Please design the pane that closes the opening in a drone's nose; the same pane also goes in its tail. In front a camera looks through it, behind a status lamp shines out.

The opening is cut half into the lower cover and half into the upper one, both 2.2 mm thick. Its corners, from the middle, are at (±11, ±12), (±17, ±6) and (±18, 0) mm. The upper cover lifts off for service, and the pane must stay with the lower one.

The camera's lens is 12 mm across, and its tip stands 6 mm behind the covers' outer face. The lamp is 21 mm behind it. Sun, spray and grit reach the outside. That makes 1,000 panes a year.

A flat pane would have only a 2.2 mm edge to hold it. I make it a shallow cup, 10 mm deep, whose sides reach about 5 mm behind the covers. A fillet of adhesive there helps the edge to hold it to the lower cover.

It is moulded in clear PC, which takes knocks from grit, in a polished cavity. Bare PC would yellow in the sun, scratch from grit and craze from the solvents in some sprays. So I take a UV-stabilised grade with a hard coat on the outside, as on car headlamps. The sides behind the covers' outer face are masked from the coat, so that the adhesive grips the PC itself. The gate is on the inner rim, where no one looks through. The front is flat and 2 mm thick, with parallel faces, so the camera's picture isn't bent.

The sides follow the ten-cornered opening with 0.2 mm of gap at the rim. They have 0.5° of draft outside and 1° inside, and are about 2 mm thick like the front, so the part cools evenly. Inside corners are rounded to 1.2 mm. The lens tip has room inside the cup.

The gap allows for scatter. Pane and covers can each come out about 0.1 mm off over the 36 mm width, which takes up 0.1 mm a side and leaves 0.1 mm. With a gap of only 0.02 mm, 0.08 mm a side would be missing: some panes would jam, or keep the upper cover from closing. At the covers the draft widens the gap to about 0.25 mm. Adhesive fills it at the lower cover. At the upper one silicone grease, put on once the adhesive has set, keeps spray out; it is renewed when that cover has been off.

CAD program (CadQuery, mm):

```python
"""Window. A clear cup between lower and upper cover: the status lamp shines through the rear one, the camera looks through the front one.

z points out of the drone. The covers' outer face is at z = -1, so the pane stands 3 mm proud of it.
Moulded in UV-stabilised clear PC, with a hard coat on what stands proud.
"""

import math
import cadquery as cq

INSIDE_R = 1.2  # where the walls of a moulding meet
WINDOW, WINDOW_DEPTH = [(11, -12), (17, -6), (18, 0), (17, 6), (11, 12)], 8


def tan(degrees):
    return math.tan(math.radians(degrees))


def mirrored(half):
    """A whole outline from its right half."""
    return [*half, *[(-x, y) for x, y in reversed(half)]]


def inset(points, by, height):
    """An outline at a height, with each edge moved in."""
    return cq.Workplane("XY", origin=(0, 0, height)).polyline(points).close().offset2D(-by).val()


def pad(points, by, start, end, taper):
    """A block between two heights, from an inset outline that narrows by the draft."""
    step = (end - start) * tan(taper)
    block = cq.Solid.makeLoft([inset(points, by, start), inset(points, by + step, end)], True)
    return cq.Workplane(obj=block)


def window_skin():
    return pad(mirrored(WINDOW), 0.2, -WINDOW_DEPTH, 2, taper=0.5)  # the gap takes up the scatter of pane and covers


room = pad(mirrored(WINDOW), 2.2, -WINDOW_DEPTH, 0, taper=1).edges("not <Z").fillet(INSIDE_R)

result = window_skin().cut(room)
```
